A draw-out breaker needs a roof that ties its two side plates together and carries the plug for its control wires. The datum is the centreline at the front cover's rear edge. The side plates' inner faces are 285 mm apart, and each takes two M5 screws from outside, 20 and 95 mm back and 15 mm below the roof's top. The poles begin 115 mm back, which limits the depth. The plug strip is 260 mm long and is held by two M5 screws at 110 mm either side, 26 mm back. Its sprung contacts press down; allow 100 N spread along it. The wires drop through a rubber grommet for a 25 mm hole, 35 mm to the right and 73 mm back. 300 breakers a year.

The screws come from the sides and the plug sits on top, so the natural shape is a channel with its flanges down: 285 mm wide, 112 mm deep, flanges 22 mm. It is 3 mm S235, laser cut with two folds, and clears cover and poles by 1 and 2 mm.

The flanges have 6.4 mm holes for M5 clinch nuts, because nobody can hold a loose nut in there once the breaker is closed up. The plug's screws get 5.5 mm holes, and the grommet its 25 mm hole.

Between the flanges the sheet works as a flat strip. Under 100 N spread over 285 mm the moment is 3.6 N·m. Through the grommet's hole 87 mm of width is left, so the stress is 27 MPa, and the middle sags about 0.6 mm even without help from the plug strip.

CAD program (FreeCAD, mm):

```python
"""Top plate. x = 0 is the centreline, y runs back from 60 in front of the cover's rear edge, and z = 0 is the plate's top."""

import FreeCAD as App
import Part
from FreeCAD import Vector

COVER_Z = (77, 386)
COVER_D = 60
TRUCK_X = 142.5
TRUCK_TOP = COVER_Z[1]
SECONDARY_SCREW_X = 110
MOVING_BLOCK_Y = 86
TOP_SCREWS = [(80, 371), (155, 371)]
TRUCK_GROMMET = (35, 133)
SHELL_Y = (175, 310)


def block(w, bottom, top, start, end, r):
    """A block along y, centred on x = 0, its two long top edges rounded."""
    box = Part.makeBox(w, end - start, top - bottom, Vector(-w / 2, start, bottom))
    edges = [e for e in box.Edges
             if abs(e.CenterOfMass.z - top) < 0.01 and abs(abs(e.CenterOfMass.x) - w / 2) < 0.01]
    return box.makeFillet(r, edges)


def channel(w, depth, t, start, end):
    """A folded U along y, its back up at z = 0, bends have the inside radius t."""
    outer = block(w, -depth, 0, start, end, 2 * t)
    inner = block(w - 2 * t, -depth, -t, start, end, t)
    return outer.cut(inner)


CLINCH_HOLE = {4: 5.4, 5: 6.4, 6: 8.7}

plate = channel(2 * TRUCK_X, 22, 3, COVER_D + 1, SHELL_Y[0] - 2)

holes = [Part.makeCylinder(CLINCH_HOLE[5] / 2, 2 * TRUCK_X, Vector(-TRUCK_X, y, z - TRUCK_TOP), Vector(1, 0, 0))
         for y, z in TOP_SCREWS]
holes += [Part.makeCylinder(5.5 / 2, 3, Vector(s * SECONDARY_SCREW_X, MOVING_BLOCK_Y, -3)) for s in (-1, 1)]
holes.append(Part.makeCylinder(25 / 2, 3, Vector(*TRUCK_GROMMET, -3)))

result = plate.cut(holes)
Part.show(result)
```
